Two top rails, 90 high, run along a cleanroom machine with 940 mm between their inner faces. This member ties them together in three places.

- Top: level with the rails. A flat ceiling plate with two filter units lies on it, about 110 kg in all (estimate).
- Underside: at one of the three places, a bracket steadies the head of the film unit. Its two M6 screws are 210 from the member's middle toward the rear, and 22 to either side of its centreline. At another place a pipe clip uses one of these screw positions.
- The bracket passes on less than 200 N: at most 140 kg hangs 260 in front of the film unit's plate, which is held 1,822 apart at head and foot.
- Screws go in from below, and nuts can't be reached.
- It is wiped with isopropanol, and must not shed rust or paint over open wafers.
- Yearly need: 30.

Open wafers lie below, so I choose bare 304 rather than painted steel. The member is a box tube of 100 × 90 with a 6 wall, sawn to 940 and welded between the rails.

The height of 90 follows the rails, so the ceiling plate lies flat on all of them. The width comes from the bracket: its screws are 44 apart, and a 100 wide tube leaves 88 between the side walls. In a 50 wide tube both holes would run into the walls.

A wall of 6 gives the M6 screws one diameter of thread without nuts. The load would allow less. If the whole ceiling rested on the middle of one member, it would see 1,080 N × 940 / 4 / 55,000 mm³ = 4.6 MPa.

Both holes are drilled and tapped in a jig before welding, and then serve as vents for the closed tube. All three members have them, so any one fits any place.

CAD program (CadQuery, mm):

```python
"""Top cross member."""

import cadquery as cq

WIDTH = 1090
STAND_OFF = 25                                  # from the skin's face to the frame
TUBE, WIDE_TUBE, TUBE_CORNER = 50, 100, 1.5     # the corner's radius, in walls
TIE_WALL = 6
LINTEL_H = 90
FRAME_IN = STAND_OFF + TUBE / 2                 # from the skin's face to the middle of a tube
FRAME_X = WIDTH / 2 - FRAME_IN
CROSS_L = 2 * FRAME_X - TUBE
PLATEN = (520, 460, 90)
WEB_X = -PLATEN[0] / 2
ANGLE_HOLE = 50
ANGLE_PITCH = 44

bore = (
    cq.Workplane("XY")
    .box(CROSS_L, WIDE_TUBE - 2 * TIE_WALL, LINTEL_H - 2 * TIE_WALL)
    .edges("|X")
    .fillet((TUBE_CORNER - 1) * TIE_WALL)
)

member = (
    cq.Workplane("XY")
    .box(CROSS_L, WIDE_TUBE, LINTEL_H)
    .edges("|X")
    .fillet(TUBE_CORNER * TIE_WALL)
    .cut(bore)
)

web_angle_holes = (
    cq.Workplane("XY", origin=(0, 0, -LINTEL_H / 2))
    .pushPoints([(WEB_X + ANGLE_HOLE, y) for y in (-ANGLE_PITCH / 2, ANGLE_PITCH / 2)])
    .circle(6 / 2)
    .extrude(LINTEL_H / 2)
)

result = member.cut(web_angle_holes)
```
